In thin-walled enclosures the cable gland passes through a plain hole, and this part holds it from the inside.

Distances run from the gland's shoulder, which bears on the outside of the wall. The gland's M25 x 1.5 thread starts at 2 mm and ends at 15 mm, with a 1 mm chamfer at its tip. Walls are 2 to 8 mm thick, and holes 25.2 to 25.5 mm. The fitter has a 30 mm open spanner. The part pulls the shoulder against the wall and then resists a 400 N pull on the cable. It also carries the earth contact to the wall, so it has to be metal and stay clean in damp, salty air. Either face may end up against the wall. 20,000 a year.

On an 8 mm wall, 6 mm of full thread is left for the nut. I make it 4 mm thick, 2.7 pitches less the countersinks, which is plenty for 400 N.

A 30 mm hexagon leaves 2.5 mm of brass outside the thread at the flats. Its corners are turned to 33 mm and bevelled to a 29.5 mm round face. Round the largest hole that face still bears on 173 mm², only 2.3 MPa under the pull. Both sides are alike, so it can't be put on the wrong way.

The material is leaded brass C360, nickel plated to keep the contact clean. Each nut is bored, threaded, bevelled and parted off in one chucking from hollow hexagon bar. That saves drilling out the core, but hollow bar of this size isn't usually stocked and has to be drawn to order.

The model, in CadQuery:

```python
"""Locknut."""

from math import cos, radians, tan
import cadquery as cq

ENTRY_D = 25
COUNTERSINK = 0.15  # beyond the major diameter of an inside thread
HEX_BEVEL = 15
LOCK_FLATS, LOCK_CORNERS, LOCK_FACE, LOCK_T = 30, 33, 29.5, 4  # for a 30 spanner


def bevel_depth(face, corners):
    return (corners - face) / 2 * tan(radians(HEX_BEVEL))


def hexagon(flats, corners, face, thick):
    """A hexagon on z = 0 with its corners turned off, bevelled on both sides down to a round face."""
    bevel = bevel_depth(face, corners)
    turned = (
        cq.Workplane("XZ")
        .polyline([(0, 0), (face / 2, 0), (corners / 2, bevel), (corners / 2, thick - bevel), (face / 2, thick), (0, thick)])
        .close()
        .revolve(360, (0, 0, 0), (0, 1, 0))
    )
    prism = cq.Workplane("XY").polygon(6, flats / cos(radians(30))).extrude(thick)
    return turned.intersect(prism)


nut = (
    hexagon(LOCK_FLATS, LOCK_CORNERS, LOCK_FACE, LOCK_T)
    .cut(cq.Workplane("XY").circle(ENTRY_D / 2).extrude(LOCK_T))
    .edges("%CIRCLE")
    .edges(cq.selectors.RadiusNthSelector(0))
    .chamfer(COUNTERSINK)
)

result = nut
```
